In a prosthetic knee's lock, a spring closes the latch through this sliding pin. Measure from the point where the pin touches the latch with the lock shut. The latch's finger there has a 1.5 mm radius and moves up and down a little as it pushes the pin back by 2.2 mm. The pin runs in a 5.2 mm bore, into which the latch's room breaks as far as about 6.5 mm behind this point. The spring is 4.9 mm outside and 3.3 mm inside; its front end must rest 7.2 mm back. It presses with 17 to 36 N. A plug with a 2.9 mm hole through it closes the bore from 17.15 to 22.05 mm, and nothing may ever stand out behind it. Some sweat reaches the bore. 1,500 pins a year.

The finger rubs across the tip at every release, so I make the pin of 420 stainless, turned, hardened and passivated, with a full 1.4 mm radius on its nose.

It is guided in two places far apart, because the finger also pushes it sideways. A collar, 5 mm across and 1.2 mm thick, runs in the bore with 0.2 mm of clearance and carries the spring on its rear face, 7.2 mm from the tip. Behind it a 2.8 mm stem passes through the spring, with 0.5 mm to spare on the diameter, and into the plug's hole.

The stem's length follows from the two ends of travel. With 12.3 mm the pin is 19.5 mm long: shut, its stem is still 2.35 mm inside the plug; open, it reaches 21.7 mm and stays 0.35 mm below the plug's outer face. A stem of 12.6 mm would leave only 0.05 mm there, which is too little: a pin turned 0.1 mm too long, which is ordinary, would stand out by 0.05 mm.

The part in CadQuery (millimetres):

```python
"""Guide pin. The spring's plunger, guided by its collar in the bore and by its stem in the plug; its tip is at z = 0"""

import math

import cadquery as cq

lead_in = 0.3
guide_nose_l = 6
guide_collar_d = 5
guide_collar_l = 1.2
guide_stem_d = 2.8
guide_stem_l = 12.3

guide_l = guide_nose_l + guide_collar_l + guide_stem_l
stem_r = guide_stem_d / 2
arc_mid = stem_r * math.sqrt(0.5)

# Stem with its round tip
stem = (
    cq.Workplane("XZ")
    .moveTo(0, -guide_l)
    .lineTo(stem_r - lead_in, -guide_l)
    .lineTo(stem_r, -guide_l + lead_in)
    .lineTo(stem_r, -stem_r)
    .threePointArc((arc_mid, arc_mid - stem_r), (0, 0))
    .close()
    .revolve(360, (0, 0), (0, 1))
)

collar = (
    cq.Workplane("XY", origin=(0, 0, -guide_nose_l))
    .circle(guide_collar_d / 2)
    .extrude(-guide_collar_l)
    .faces(">Z")
    .edges()
    .chamfer(lead_in)
)

result = stem.union(collar)
```
